Below the outlet of a seed drone, this plate carries a gear motor that hangs under it and spins a 90 mm seed-spreading disc above it, 0.2 kg together. With the motor's shaft as datum, four M3 spacers from above end on the plate at 40 mm across and 50 mm along, while the motor, 37 mm in diameter, is centred 7 mm to one side along, with four M3 threads on a 31 mm circle at 30 degrees above and below the cross direction, and a boss 12 mm wide and 6 mm high round the shaft. The disc's underside runs 7 mm above the motor's mounting face, landings reach 3 g, falling seed must not collect here, and 40 are needed a year.

A full plate between the spacers would catch seed, so this is a spider: a round middle of 22 mm radius, just larger than the motor, and four arms 10 mm wide. Seed falls between them.

At 3 g the motor and disc weigh about 6 N, or 1.5 N an arm. Even over the full 64 mm to a spacer this is only about 11 MPa in 2.28 mm sheet, so strength is ample and the arms can stay narrow.

Height is tighter. The plate and the low heads of the motor screws take 3.9 mm of the 7 mm under the disc, which leaves 3 mm. A 12.4 mm hole passes the motor's boss, and 3.4 mm holes take the M3 screws.

All of it is one flat outline, so 6061 sheet is laser-cut without any bend. Tumbling takes off the burrs, and anodising keeps the weather off.

CAD program (CadQuery, mm):

```python
"""Disc motor plate. A spider, so that no seed lies on it."""

import math
import cadquery as cq


def sin(degrees):
    return math.sin(math.radians(degrees))


def cos(degrees):
    return math.cos(math.radians(degrees))


def four(x, y):
    return [(x, y), (-x, y), (-x, -y), (x, -y)]


def spun(point, degrees):
    return (point[0] * cos(degrees) - point[1] * sin(degrees), point[0] * sin(degrees) + point[1] * cos(degrees), *point[2:])


CLEAR = {3: 3.4, 4: 4.5, 5: 5.5}  # clearance holes, ISO 273 medium
DISC_PLATE_T = 2.28
POSTS, POST_EAR, DISC_PLATE_R = four(40, 50), 10, 22  # the spacers stand 16 clear of the disc's rim
GEAR_OFF, GEAR_HOLES = 7, [spun((15.5, 0), a) for a in (30, 150, 210, 330)]

plate = cq.Workplane("XY").center(0, -GEAR_OFF).circle(DISC_PLATE_R).extrude(DISC_PLATE_T)
for x, y in POSTS[:2]:
    arm = (
        cq.Workplane("XY")
        .slot2D(2 * math.hypot(x, y) + POST_EAR, POST_EAR, math.degrees(math.atan2(y, x)))
        .extrude(DISC_PLATE_T)
    )
    plate = plate.union(arm)

plate = plate.cut(cq.Workplane("XY").circle(6.2).extrude(DISC_PLATE_T))
screws = (
    cq.Workplane("XY")
    .pushPoints(POSTS + [(x, y - GEAR_OFF) for x, y in GEAR_HOLES])
    .circle(CLEAR[3] / 2)
    .extrude(DISC_PLATE_T)
)
plate = plate.cut(screws)

result = plate
```
